The arm tubes of a drone, 27 mm in bore, end inside the motor pods, and spray and grit should not travel along them. Each end needs a closure that lets three leads out: two of 4.3 mm, 5.5 mm below the tube's axis and 2.3 mm to either side, and one of 2.5 mm, 11.2 mm below it. The leads are drawn through afterwards, one by one, with connectors up to 6 mm thick already on them. Four are fitted per aircraft, 240 a year.

Because the leads arrive after the closure and carry connectors, close-fitting holes are out. One notch, open at the bottom edge, serves all three. It is 10 mm wide, so a 6 mm connector passes, and its round end stops 2.5 mm below the axis, just above the two thick leads.

Foam holds itself in place. Cut to 28 mm for a 27 mm bore, it is squeezed 0.5 mm a side and needs no adhesive. Once the pod is on, its wall stands before the plug's lower half, with a 13 mm hole for the leads, and bars the plug's way out, so a lead is changed through the notch and the plug stays where it is. The plug's top still faces the open gap before the motor. A thickness of 6 mm keeps it from tipping in the tube.

The notch is not filled completely, so this stops spray and grit but is no watertight seal. The shape is flat, and a laser cuts it from sheet in seconds.

CAD program (OpenSCAD, mm):

```openscad
// Tube plug. Shuts the tube's outer end round the wires. The tube's axis is z, and +x points down in the aircraft.

$fn = 96;

TUBE_BORE = 27;
PLUG_T = 6;
PLUG_NOTCH = 10;

module slot(length, width) {
    hull()
        for (side = [-1, 1])
            translate([side * (length - width) / 2, 0])
                circle(d = width);
}

linear_extrude(PLUG_T)
    difference() {
        circle(d = TUBE_BORE + 1);
        translate([TUBE_BORE / 2 + 1, 0])
            slot(2 * PLUG_NOTCH + 4, PLUG_NOTCH);
    }
```
